A soft plastic gripper finger is too slippery to lift with, so it wears this replaceable cover. Pupils must be able to change it by hand.

The finger, measured up from its root row:
- Face and back each slope 10 degrees inward; depth 30 mm at the row, tip at 77.5.
- Width 19 up to 6 mm, then narrowing evenly to 12.3 at the tip.
- Behind a 2.2 mm front wall, cells open to both sides. The ribs between them are centred at 15.3 and every 10.2 above, six in all, and 1 mm thick at the wall.
- Metal plates cover its sides up to 5.7.

In use:
- The finger curls, and the cover must follow.
- Objects press with 8 to 19 N and drag it toward the tip with up to half that force.
- Closed, three bare faces stop 6.3 mm from a common axis. The covered tips must leave a circle of 10 mm or less.
- 3,000 a year.

The drag acts toward the tip, the way the cover would slide off, so holding on is the main problem. A cap 12 mm long closes over the tip and locates it. Below it the back is open, which lets the finger curl and the cover peel away. Six pairs of soft tabs reach 1.2 mm into the cells, behind the front wall and up against the next rib, and the ribs take the drag.

The pad is 2.2 mm thick, which brings the closed circle to about 8 mm. The sides are 1.5 mm. The hem starts at 8.2, clear of the metal plates.

Silicone of 50 Shore A grips and stretches enough to pull on. A raised diamond net, 0.7 mm wide and 0.4 high, covers the face. The sleeve is compression moulded round a finger-shaped core. The net has its own plate, and its recesses are cut along that plate's draw, so it pulls straight out.

The model, in CadQuery:

```python
"""Sleeve."""

import math
import cadquery as cq

FINGER_W = 19
FINGER_DEPTH = 30  # at the root holes
FINGER_SLOPE = 10  # each wall against the axis
FINGER_TAPER = 2.7  # each side, above the root
ROOT_TOP = 6
TIP_Z = 77.5
FINGER_WALL = 2.2
RIBS, FIRST_RIB, RIB_PITCH = 6, 15.3, 10.2
RIB_NECK_T = 1
CELL_R = 0.4
PAD_T = 2.2
SLEEVE_SIDE = 1.5
CAP_BACK, CAP_FLARE = 1.4, 4  # the cap's back wall at its rim, and the angle at which it thickens toward the tip
CAP_Z, CAP_TOP = 66.8, 79
SLEEVE_R, CAP_R, RIM_R = 1.2, 2.5, 0.6  # its long edges, the cap's shoulder, and the hem and the cap's rim
FLANK = 3  # how far the sleeve's sides reach behind the finger's face
TAB_REACH, TAB_L = 4.2, 4
TAB_HOOK = 1.2  # how far a tab reaches into its cell
NET_PITCH, NET_LAND, NET_DEPTH = 5, 0.7, 0.4
NET_COLUMNS, NET_ROWS = 3, 13  # whole diamonds across and along
NET_HEM, NET_END = 1.2, 1.6  # plain length at the hem and at the tip
SEAM_W, SEAM_H = 0.3, 0.15
RIB_Z = [FIRST_RIB + k * RIB_PITCH for k in range(RIBS)]
TAB_Z = [z - RIB_PITCH / 2 for z in RIB_Z]
HEM_Z = TAB_Z[0] - TAB_L / 2
PAD_L = (CAP_TOP - HEM_Z) / math.cos(math.radians(FINGER_SLOPE))


def half_depth(z):
    """From the finger's axis to its face or its back."""
    return FINGER_DEPTH / 2 - z * math.tan(math.radians(FINGER_SLOPE))


def half_width(z):
    return FINGER_W / 2 - max(z - ROOT_TOP, 0) * math.tan(math.radians(FINGER_TAPER))


def half_cell(z):
    return half_depth(z) - FINGER_WALL / math.cos(math.radians(FINGER_SLOPE))


def cap_back(z):
    return CAP_BACK + (z - CAP_Z) * math.tan(math.radians(CAP_FLARE))


def wedge(low, high, face=0, backs=(0, 0), side=0):
    """The finger's outside between two heights, grown at its face, back and sides."""
    sections = [
        cq.Workplane("XY", origin=((back - face) / 2, 0, z))
        .rect(2 * half_depth(z) + face + back, 2 * (half_width(z) + side))
        .val()
        for z, back in zip((low, high), backs)
    ]
    return cq.Workplane(obj=cq.Solid.makeLoft(sections, True))


def pad_plane():
    """The sleeve's gripping face, from the middle of its hem."""
    lean = math.radians(FINGER_SLOPE)
    return cq.Plane(
        origin=(-half_depth(HEM_Z) - PAD_T, 0, HEM_Z),
        xDir=(0, -1, 0),
        normal=(-math.cos(lean), 0, math.sin(lean)),
    )


def behind(depth, z):
    return (depth - half_depth(z), z)


def back(z):
    return half_depth(z) + cap_back(z)


outside = wedge(HEM_Z, CAP_TOP, PAD_T, (cap_back(HEM_Z), cap_back(CAP_TOP)), SLEEVE_SIDE)
inside = wedge(HEM_Z - 1, TIP_Z)
ramp, diamond = TAB_REACH - FLANK, NET_PITCH / math.sqrt(2) - NET_LAND

# the mould's seam, over the top of the cap and down its back
seam_top = CAP_TOP + SEAM_H
seam = (
    cq.Workplane("XZ")
    .polyline([
        behind(SLEEVE_R - PAD_T, seam_top),
        (0, CAP_Z + RIM_R),
        (back(CAP_Z + RIM_R) + SEAM_H, CAP_Z + RIM_R),
        (back(seam_top) + SEAM_H, seam_top),
    ])
    .close()
    .extrude(SEAM_W / 2, both=True)
    .edges(cq.selectors.NearestToPointSelector((back(seam_top) + SEAM_H, 0, seam_top)))
    .fillet(CAP_R + SEAM_H)
)

sleeve = outside.faces(">Z").edges(">X").fillet(CAP_R)
sleeve = (
    sleeve.edges()
    .filter(lambda e: e.Center().z > HEM_Z + 1 and (abs(e.Center().y) > 1 or e.Center().x < 0))  # sides and nose
    .fillet(SLEEVE_R)
)
sleeve = sleeve.faces("<Z").edges().fillet(RIM_R)

# open at the back, below the cap
flank = [behind(TAB_REACH, HEM_Z - 1)]
for z in TAB_Z:
    if z > TAB_Z[0]:
        flank += [behind(FLANK, z - TAB_L / 2 - ramp / 2), behind(TAB_REACH, z - TAB_L / 2)]
    flank += [behind(TAB_REACH, z + TAB_L / 2), behind(FLANK, z + TAB_L / 2 + ramp / 2)]
opening = (
    cq.Workplane("XZ")
    .polyline([
        (FINGER_DEPTH, HEM_Z - 1),
        (back(CAP_Z), CAP_TOP),
        (back(CAP_Z), CAP_Z),
        behind(FLANK, CAP_Z),
        *flank[::-1],
    ])
    .close()
    .extrude(FINGER_W, both=True)
    .edges(cq.selectors.NearestToPointSelector((back(CAP_Z), 0, CAP_Z)))
    .fillet(RIM_R)
)
sleeve = sleeve.cut(opening).union(seam).cut(inside)

for z, rib in zip(TAB_Z, RIB_Z):  # tabs, which hook behind the finger's front wall and under the next rib
    low, high, top = z - TAB_L / 2, z + TAB_L / 2, rib - RIB_NECK_T / 2
    for way in (-1, 1):
        tab = (
            cq.Workplane("XZ")
            .workplane(offset=way * (half_width(z) - TAB_HOOK))
            .polyline([
                (-half_cell(low), low),
                behind(TAB_REACH, low),
                behind(TAB_REACH, high),
                behind(FLANK, high + ramp / 2),
                behind(FLANK, top),
                (CELL_R - half_cell(top), top),
                (-half_cell(top - CELL_R), top - CELL_R),
            ])
            .close()
            .extrude(way * (TAB_HOOK + SLEEVE_SIDE / 2))
        )
        sleeve = sleeve.union(tab)

# diamond net on the gripping face
centres = [
    (NET_PITCH * (i - (NET_COLUMNS + more - 1) / 2), PAD_L / 2 + NET_PITCH * (j - (NET_ROWS + more - 1) / 2))
    for more in (0, 1)
    for i in range(NET_COLUMNS + more)
    for j in range(NET_ROWS + more)
]
net_low = half_width(HEM_Z) - NET_LAND / 2
net_high = net_low - (PAD_L - NET_HEM - NET_END) * math.tan(math.radians(FINGER_TAPER))
net = (
    cq.Sketch()
    .push(centres)
    .rect(diamond, diamond, 45)
    .reset()
    .polygon(
        [
            (-net_low, NET_HEM),
            (net_low, NET_HEM),
            (net_high, PAD_L - NET_END),
            (-net_high, PAD_L - NET_END),
            (-net_low, NET_HEM),
        ],
        mode="i",
    )
)
draw = cq.Vector(NET_DEPTH, 0, 0)  # along the draw of the plate that moulds it
pockets = [cq.Solid.extrudeLinear(face, draw) for face in net.moved(pad_plane().location).faces().vals()]
sleeve = sleeve.cut(cq.Workplane(obj=cq.Compound.makeCompound(pockets)))

result = sleeve
```
